Design the rotating disc of a servo motor's holding brake. It is squeezed between two flat steel plates when power is off.

- Six springs press with 246 N in all. The brake must hold 3.2 N m.
- The fixed plate has a 40 bore. The sliding plate is flat right in to a 23 bore.
- Posts round the disc leave a circle of 54 free.
- It sits on a steel hub, 24 square with R3 corners, and must slide on it by at least 0.2 so that both faces run free when the brake is open.
- The held shaft should rock by well under a degree at this joint.
- About 6 mm of length is free. The gap between the plates will be set to the disc's thickness.
- It holds a stopped shaft and rarely slips.
- 10,000 a year.

The whole disc can be lining material, as the load is light. It is pressed from a fibre-filled phenolic compound with a friction of 0.35, then faced parallel.

At 53 across it leaves 0.5 to the posts. The faces work from 40 to 53, at a mean radius of 23.4, so two of them hold 2 x 0.35 x 246 x 23.4 = 4.0 N m, at a pressure of 0.26 MPa. On the sliding plate's side I sink the middle by 0.5, so that both faces rub over the same ring.

The disc is 5.2 thick. Pressing leaves draft in the square hole, which would put the load on one edge, so the hole is broached straight to 24.1. The 0.05 of play a side lets it slide, and allows 0.1 / 9 rad = 0.64 degrees of rocking.

CAD program (CadQuery, mm):

```python
"""Friction disc."""

import cadquery as cq

DISC_T = 5.2
DISC_D = 53
FACE_BORE = 40
DISC_RELIEF = 0.5  # inside the friction face, on the sliding plate's side
HUB_AF = 24
HUB_R = 3
HUB_PLAY = 0.05

disc = cq.Workplane("XY").circle(DISC_D / 2).extrude(DISC_T, taper=1)

relief = (
    cq.Workplane("XZ")
    .polyline([
        (0, DISC_T - DISC_RELIEF),
        (FACE_BORE / 2 - DISC_RELIEF, DISC_T - DISC_RELIEF),
        (FACE_BORE / 2, DISC_T),
        (0, DISC_T),
    ])
    .close()
    .revolve(360, (0, 0, 0), (0, 1, 0))
)

# cut straight, so that the flats bear over the whole thickness
hub = (
    cq.Workplane("XY")
    .rect(HUB_AF + 2 * HUB_PLAY, HUB_AF + 2 * HUB_PLAY)
    .extrude(DISC_T)
    .edges("|Z")
    .fillet(HUB_R)
    .rotate((0, 0, 0), (0, 0, 1), 45)
)

result = disc.cut(relief).cut(hub)
```
